- One of four landing legs of a 19 kg drone. It leans 20° from upright.
- Datum: the lower end, which stands 10 mm up the leg from the skid's axis.
- Ends: seats with 16.15 mm bores; their stops are 404.5 mm apart.
- M3 bolts cross the leg in the plane of its lean at 12 and 389.5 mm.
- The battery cage's fitting grips it from 270 to 293 mm. An M3 screw pins it at 288 mm, square to the bolts and with little play.
- A moulded collar clamps round it at 101 mm.
- Landing at 1.5 m/s: about 1 kN upright at the skid, and no lasting bend.
- Mud, rain, knocks.
- 1,600 a year.

The worst bending is at the cage fitting's lower edge, 280 mm from the skid's axis: 1,000 N x sin 20° x 280 mm = 96 N m. The seats call for 16 mm outside, so wall and alloy are what I can choose. With 1.5 mm of wall the tube has 227 mm³ and sees 420 MPa. A 1 mm wall would see 577, and 6061 yields far below either. So it is 7075-T6, which yields only at around 500 MPa.

The rest is sawing to 404.5 mm and drilling in one jig, so that the holes stay true to each other. The two bolt holes are 3.4 mm for easy fitting. The hole at 288 mm is only 3.1 mm, because it locates the cage. It is drilled at right angles to the others, which puts it on the sides of the tube, where the leg's bending is nil. Anodising keeps mud and rain off the alloy.

The part in build123d (millimetres):

```python
"""Leg tube. It lies along x, with its lower end at x = 0.

LEG, LEG_TOP, FOOT_BOLT and TRAY_AT count from the skid's axis, 10 mm below that end.
"""

import math
from build123d import *

CLEAR = {2.5: 2.9, 3: 3.4, 4: 4.5, 5: 5.3}  # clearance holes
CROSS_HOLE = CLEAR[3]  # for the two M3 bolts across the leg
PIN_PLAY = 0.1  # of the M3 screw that pins the cage's fitting, in its hole
FLANK_Z = 411
SKID_Z = 14
LEG_LEAN = 20
LEG_D = 16
LEG_WALL = 1.5
LEG_TOP = (FLANK_Z - SKID_Z) / math.cos(math.radians(LEG_LEAN))
SOCKET_L = 34
SOCKET_DEPTH = 26
SOCKET_BOLT = 23
LEG = (10, LEG_TOP - SOCKET_L + SOCKET_DEPTH)
FOOT_BOLT = 22
TRAY_AT = 293
TRAY_PIN_Z = 5


def tan(degrees):
    return math.tan(math.radians(degrees))


def cone(d0, d1, start, way, length):
    plane = Plane(start, z_dir=way)
    return Solid.make_cylinder(d0 / 2, length, plane) if d0 == d1 else Solid.make_cone(d0 / 2, d1 / 2, length, plane)


def rod(d, start, way, length, mode=Mode.ADD, draft=0):
    """A round boss or hole from start; with draft it narrows on its way."""
    add(cone(d, d - 2 * length * tan(draft), start, way, length), mode=mode)


def drilled(d, start, way, depth):
    rod(d, start, way, depth, Mode.SUBTRACT)


def tube(d, wall, length):
    with BuildPart() as part:
        with BuildSketch(Plane.YZ):
            Circle(d / 2)
            Circle(d / 2 - wall, mode=Mode.SUBTRACT)
        extrude(amount=length)
    return part.part


with BuildPart() as part:
    add(tube(LEG_D, LEG_WALL, LEG[1] - LEG[0]))
    for at in (FOOT_BOLT, LEG_TOP - SOCKET_BOLT):
        drilled(CROSS_HOLE, (at - LEG[0], -LEG_D, 0), (0, 1, 0), 2 * LEG_D)
    drilled(3 + PIN_PLAY, (TRAY_AT + TRAY_PIN_Z - LEG[0], 0, -LEG_D), (0, 0, 1), 2 * LEG_D)

result = part.part
```
